Please design the bush that guides a 6 mm polished rod at the mouth of a gas spring.

The datum is its outer face. The tube has a 13 mm bore, and its mouth is rolled in over that face, with a 1 mm inside radius and a 9 mm opening, whose inner edge is chamfered by 0.3 mm. At 6 mm from the datum the heel of a rubber seal bears on the bush; the heel runs from 6.2 to 12.8 mm diameter. Through the seal, gas pushes outward with up to 640 N at 80 °C.

The rod slides 60 mm at up to 0.3 m/s, for 20,000 cycles, with a film of oil from the seal and little side load. When the strut is filled, nitrogen is blown in from outside along the rod, so it needs a way through. We build 100,000 struts a year, with one bush in each.

The bush has to slide well on little oil and take a rolled steel edge without chipping. Acetal does both, and it can be injection moulded to size in one straight pull.

It fills the 13 mm bore and the 6 mm between lip and seal. Its outer edge has a 1 mm radius, so the lip rolls tight against it. The 640 N spreads over the face under the lip, about 60 mm², at some 11 MPa.

The 6.12 mm bore leaves 0.06 mm a side on the rod. That guides it and is also the path for the nitrogen. The bore is smaller than the heel's 6.2 mm, so the whole heel is backed. For the same reason the edges on the seal's side stay square: a chamfer there would give the rubber a gap to creep into. Only the outer end of the bore has a 0.3 mm countersink.

CAD program (FreeCAD, mm):

```python
"""Rod guide. It fills the bore, and the tube's lip is rolled tight on its rounded end. The edges behind the seal's heel stay square."""

import FreeCAD as App
import Part
from FreeCAD import Vector

TUBE_D = 15
WALL = 1
BORE = TUBE_D - 2 * WALL
LIP_R = 2
GUIDE_L, GUIDE_BORE = 6, 6.12
CHAMFER = 0.3  # lead-ins and broken edges

guide = Part.makeCylinder(BORE / 2, GUIDE_L)
lip_edges = [e for e in guide.Edges if e.CenterOfMass.z < 1e-6]
guide = guide.makeFillet(LIP_R - WALL, lip_edges)

bore = Part.makeCylinder(GUIDE_BORE / 2, GUIDE_L + 2, Vector(0, 0, -1))
lead_in = Part.makeCone(GUIDE_BORE / 2 + CHAMFER, GUIDE_BORE / 2, CHAMFER)
guide = guide.cut(bore).cut(lead_in)

result = guide
Part.show(result)
```
